The shaft of a small direct-drive servo carries the rotor, an encoder magnet's holder and the customer's coupling. Positions are behind the motor's mounting face.

- Coupling: 9 mm j6, from −20 to 0, with an M3 centre thread.
- Front bearing 10 × 26 × 8, from 2 to 10 mm; it fixes the shaft both ways. Its inner ring is 15.1 mm across.
- A rotor core (12 mm H6 bore) and two rings fill 16.5 to 40 mm, pressed on from behind.
- Rear bearing 8 × 22 × 7, from 44 to 51 mm; a spring pushes it forward with 40 N. Its inner ring is 12.5 mm across.
- Brass magnet holder, 5 mm H7 bore, seated at 57 mm, with 5 mm of engagement; it must stay tight at 100 °C.
- Loads: 89 N sideways at −10 mm, or 104 N of pull; 0.6 N m; 5,500 rpm.
- 10,000 a year.

Everything runs true to this part, so its seats are ground between centres after turning from C45 bar. Stress doesn't call for a better steel: 89 N × 16 mm over a 10 mm section is 15 MPa.

One shoulder, 14 mm across from 10 to 16.5 mm, stops the front bearing on one side and the rotor on the other. The steps only fall from there to both ends, so each piece reaches its seat without crossing a larger one. A groove 9.6 mm across in front of the bearing takes a standard circlip, which stops the shaft moving back.

The rotor seat is 12.018 to 12.026 mm, tight in any H6 bore. A neck of 11.3 mm lets the rotor pass and forms the rear bearing's stop. The 5 mm stub is ground to 5.019 to 5.027 mm. Brass grows more than steel, by about 0.004 mm here at 100 °C, and the smallest fit of 0.007 mm still holds.

The model, in build123d:

```python
"""Shaft."""

from math import radians, tan
from build123d import *

DRAFT = 1
PITCH = {2: 0.4, 2.5: 0.45, 3: 0.5, 4: 0.7}
DRILL_POINT = 140
LAMINATION_T, LAMINATIONS = 0.5, 37  # each stack is gauged under the press, and a sheet more or less brings it within 0.3
STACK = LAMINATION_T * LAMINATIONS
STATOR_AT = 19
SHIELD_AT = STATOR_AT + STACK
FRONT_BEARING, FRONT_BEARING_AT = (10, 26, 8, 15.1), 2  # 6000
REAR_BEARING, REAR_BEARING_AT = (8, 22, 7, 12.5), 44  # 608
CLIP_GROOVE_D = 9.6
CLIP_GROOVE_W = 1.1
SHAFT_D, SHAFT_L = 9, 20  # j6
CENTRE_THREAD, CENTRE_CONE_D = 9, 5.3  # DIN 332 centre hole, M3
REAR_CENTRE_D = 2.5
JOURNAL_FIT = 0.005  # k5 under the bearings
ROTOR_FIT = 0.02
STUB_FIT = 0.023
SHOULDER_D, ROTOR_SEAT_D, NECK_D, STUB_D = 14, 12, 11.3, 5
RING_T = 2.5
HOLDER_AT = 57
STUB_L = 5
ON_Z = (Align.CENTER, Align.CENTER, Align.MIN)
FLIP = Rot(180, 0, 0)


def slope(length, angle=DRAFT):
    return length * tan(radians(angle))


def turned(*profile):
    """A solid of revolution about z through (radius, z) points."""
    with BuildPart() as solid:
        with BuildSketch(Plane.XZ):
            Polygon(*profile, align=None)
        revolve(axis=Axis.Z)
    return solid.part


def blind_hole(d, depth, drill, room):
    """A hole down from z = 0: d to depth, then the drill's size for room, then its point."""
    floor = -depth - room
    return turned((0, 0), (d / 2, 0), (d / 2, -depth), (drill / 2, -depth), (drill / 2, floor), (0, floor - point(drill)))


def point(drill):
    return drill / 2 / tan(radians(DRILL_POINT / 2))


def tapped_hole(d, depth):
    return blind_hole(d, depth, d - PITCH[d], 3 * PITCH[d])


def ring(outside, inside, height, edge=0):
    with BuildPart() as part:
        with BuildSketch():
            Circle(outside / 2)
            Circle(inside / 2, mode=Mode.SUBTRACT)
        extrude(amount=height)
        if edge:
            chamfer(part.edges().filter_by(GeomType.CIRCLE), edge)
    return part.part


SHAFT_STEPS = [
    (SHAFT_D, -SHAFT_L, 0),
    (FRONT_BEARING[0] + JOURNAL_FIT, 0, FRONT_BEARING_AT + FRONT_BEARING[2]),
    (SHOULDER_D, FRONT_BEARING_AT + FRONT_BEARING[2], STATOR_AT - RING_T),
    (ROTOR_SEAT_D + ROTOR_FIT, STATOR_AT - RING_T, SHIELD_AT + RING_T),
    (NECK_D, SHIELD_AT + RING_T, REAR_BEARING_AT),
    (REAR_BEARING[0] + JOURNAL_FIT, REAR_BEARING_AT, HOLDER_AT),
    (STUB_D + STUB_FIT, HOLDER_AT, HOLDER_AT + STUB_L),
]
SHAFT_CHAMFER = 0.3

with BuildPart() as part:
    for d, start, end in SHAFT_STEPS:
        with Locations((0, 0, start)):
            Cylinder(d / 2, end - start, align=ON_Z)
    rims = [level.sort_by(SortBy.RADIUS)[-1] for level in part.edges().filter_by(GeomType.CIRCLE).group_by(Axis.Z)]
    chamfer(rims, SHAFT_CHAMFER)
    with Locations((0, 0, FRONT_BEARING_AT - CLIP_GROOVE_W)):
        add(ring(SHOULDER_D, CLIP_GROOVE_D, CLIP_GROOVE_W), mode=Mode.SUBTRACT)
    with Locations(Pos(0, 0, -SHAFT_L) * FLIP):
        add(tapped_hole(3, CENTRE_THREAD), mode=Mode.SUBTRACT)
    for end, way, d in ((-SHAFT_L, 1, CENTRE_CONE_D), (HOLDER_AT + STUB_L, -1, REAR_CENTRE_D)):
        add(turned((0, end), (d / 2, end), (0, end + way * slope(d / 2, 60))), mode=Mode.SUBTRACT)

result = part.part
```
